- Roof of a tractor's rear wheel house: it keeps mud and stones off the electrics above the tyre.
- Datum: wheel axis; x forward, z up, y outward from the tractor's middle.
- Tyre: radius 900, side walls at y = 710 and 1,330.
- It hangs under two cross beams with their posts, each 80 wide, at x = −560 and 150. Their undersides are at z = 960 and they reach out to y = 875.
- Inboard, another liner ends at y = 815 and is welded on. Outboard, a plastic cover's flange begins at y = 1,020.
- That cover's wheel arch has corners at (−940, 525), (−585, 956), (565, 956) and (1,196, 158); the liner continues it inward.
- Thrown stones, wet soil, washing.
- 50 a year.

A strip between the inner liner and the cover's flange has to follow the arch, so one sheet with two bends does it. It is 4 mm S235, laser-cut and folded round an inside radius of 8 mm. Plastic would be lighter, but couldn't be welded to the beams.

The strip is 200 mm wide, from y = 815 to 1,015. That meets the inner liner edge to edge and leaves 5 mm to the cover's flange, so the cover can move.

Its flat middle has its upper face at z = 960, against both beams, and its underside at 956, level with the arch. The tyre's crown then has 56 mm of air. The two sloping legs stand farther off, 136 mm in front and 159 mm behind, where mud is thrown. The front leg runs down to the arch's last corner; the rear one ends at z = 595.

CAD program (build123d, mm):

```python
"""Arch liner. The origin is on the ground, 900 below the wheel axis and 1,015 out from the tractor's middle, at the liner's outer edge."""

from build123d import *

REAR_ARCH = [(-940, 1425), (-585, 1856, 60), (565, 1856, 90), (1196, 1058)]
RAIL_TOP = 1940
BEAM = (80, 80, 4)
BEAM_Z = RAIL_TOP - BEAM[1]
LINER_T = 4
LINER_Y = (815, 1015)
ADD = Mode.ADD
SIDE = Plane.XZ


def outline(points, inset=0):
    """A closed outline, drawn in by inset all round. A third number rounds that corner."""
    corners = [Vector(*p[:2]) for p in points]
    hand = 1 if sum(a.cross(b).Z for a, b in zip(corners, corners[1:] + corners[:1])) > 0 else -1
    spots, radii = [], []
    for before, here, after, given in zip(corners[-1:] + corners, corners, corners[1:] + corners[:1], points):
        a, b = (here - before).normalized(), (after - here).normalized()
        spots.append(here + Vector(0, 0, hand).cross(a + b) * (inset / (1 + a.dot(b))))
        radii.append(given[2] - inset * (1 if a.cross(b).Z * hand > 0 else -1) if len(given) > 2 else 0)
    with BuildSketch(mode=Mode.PRIVATE) as sketch:
        Polygon(*spots[::hand], align=None)
        for spot, radius in zip(spots, radii):
            if radius > 0:
                fillet(sketch.vertices().sort_by_distance(spot)[0], radius)
    return sketch.sketch


def prism(plane, points, start, end, mode=ADD, inset=0):
    """Extrudes an outline along the plane's normal, from start to end."""
    return extrude(plane.offset(start) * outline(points, inset), end - start, dir=plane.z_dir, mode=mode)


def on_line(a, b, x=None, z=None):
    """The point of the line a to b at that x or z."""
    t = (x - a[0]) / (b[0] - a[0]) if z is None else (z - a[1]) / (b[1] - a[1])
    return (a[0] + t * (b[0] - a[0]), a[1] + t * (b[1] - a[1]))


def folded(line, thickness, radius):
    """The section of a bent sheet that lies to the left of a line."""
    spots = [Vector(*p) for p in line]
    ways = [(b - a).normalized() for a, b in zip(spots, spots[1:])]
    near, far = [], []
    for spot, a, b in zip(spots, ways[:1] + ways, ways + ways[-1:]):
        turn = a.cross(b).Z
        radii = (0, 0) if abs(turn) < 1e-9 else (radius + thickness, radius) if turn > 0 else (radius, radius + thickness)
        across = spot + Vector(0, 0, 1).cross(a + b) * (thickness / (1 + a.dot(b)))
        near.append((spot.X, spot.Y, radii[0]))
        far.append((across.X, across.Y, radii[1]))
    return near + far[::-1]


LINER_LINE = [on_line(*REAR_ARCH[:2], z=1495), *((x, BEAM_Z - LINER_T) for x, *_ in REAR_ARCH[1:3]), REAR_ARCH[3]]
line = LINER_LINE
width = LINER_Y[1] - LINER_Y[0]

with BuildPart() as part:
    prism(SIDE, folded(line, LINER_T, 2 * LINER_T), 0, width)

result = part.part
```
